The lift mast of a mobile pallet wrapper stands in this foot on the deck, and is unbolted to fold forward for transport. The datum is the deck's top on the centreline, above the rear axle; x runs rearward.

- Mast: 196 mm wide, from x -20 to 120. A 1 mm shim goes on each side.
- It has three M10 threads in each side, at x 58 and heights 55, 175 and 295 mm.
- Two hinge lugs are welded to the foot's front, at heights from 343 to 385 mm.
- Covers leave an opening 212 mm wide that begins at x -27.
- Working load: 450 N m at the deck, in any direction.
- Folded, the mast is held level by two bars on the top bolts, 1.3 kN each.
- The deck is 10 mm weldable steel. 200 a year.

The mast has to come out forward-folding yet stand solid, so the foot is a U that is open to the rear: a front wall and two sides, folded from one laser-cut blank of 5 mm S235. One piece keeps the sides parallel without a jig, and its lower edge gives a long weld on three sides.

Inside it measures 198 mm, the mast and its two shims. Outside it is 208 mm, which leaves 2 mm to the covers. The height of 388 mm covers the lugs' welds.

Six 11 mm holes let M10 bolts through to the mast's threads. With the outer bolts 240 mm apart, 450 N m puts about 940 N on each of the four. At the deck the U has a section modulus of about 54 cm³, so bending stress is under 9 MPa. The upper rear corners are rounded at 80 mm.

CAD program (FreeCAD, mm):

```python
"""Mast foot."""

import FreeCAD as App
import Part
from FreeCAD import Vector

CLEAR = {3: 3.4, 4: 4.5, 5: 5.5, 6: 6.6, 8: 9, 10: 11, 12: 13.5}  # ISO 273 medium
SHIM = 1  # picked at assembly from 0.5 to 2
MAST_X = (-20, 120)
MAST_HALF = 98
FOOT_IN = MAST_HALF + SHIM
FOOT_T, FOOT_H, FOOT_R, FOOT_BOLT_X, FOOT_BOLT_Z = 5, 388, 80, 58, (55, 175, 295)


def edges_at(shape, x, z):
    return [e for e in shape.Edges if abs(e.CenterOfMass.x - x) < 0.01 and abs(e.CenterOfMass.z - z) < 0.01]


def folded(front, rear, half, height, t):
    """Sheet of thickness t, bent at an inside radius of t."""
    outer = Part.makeBox(rear - front, 2 * half, height, Vector(front, -half, 0))
    outer = outer.makeFillet(2 * t, edges_at(outer, front, height / 2))
    inner = Part.makeBox(rear - front - t, 2 * (half - t), height, Vector(front + t, t - half, 0))
    inner = inner.makeFillet(t, edges_at(inner, front + t, height / 2))
    return outer.cut(inner)


front, rear, half = MAST_X[0] - FOOT_T, MAST_X[1], FOOT_IN + FOOT_T
foot = folded(front, rear, half, FOOT_H, FOOT_T)
foot = foot.makeFillet(FOOT_R, edges_at(foot, rear, FOOT_H))
for z in FOOT_BOLT_Z:
    foot = foot.cut(Part.makeCylinder(CLEAR[10] / 2, 2 * half, Vector(FOOT_BOLT_X, -half, z), Vector(0, 1, 0)))

result = foot
Part.show(result)
```
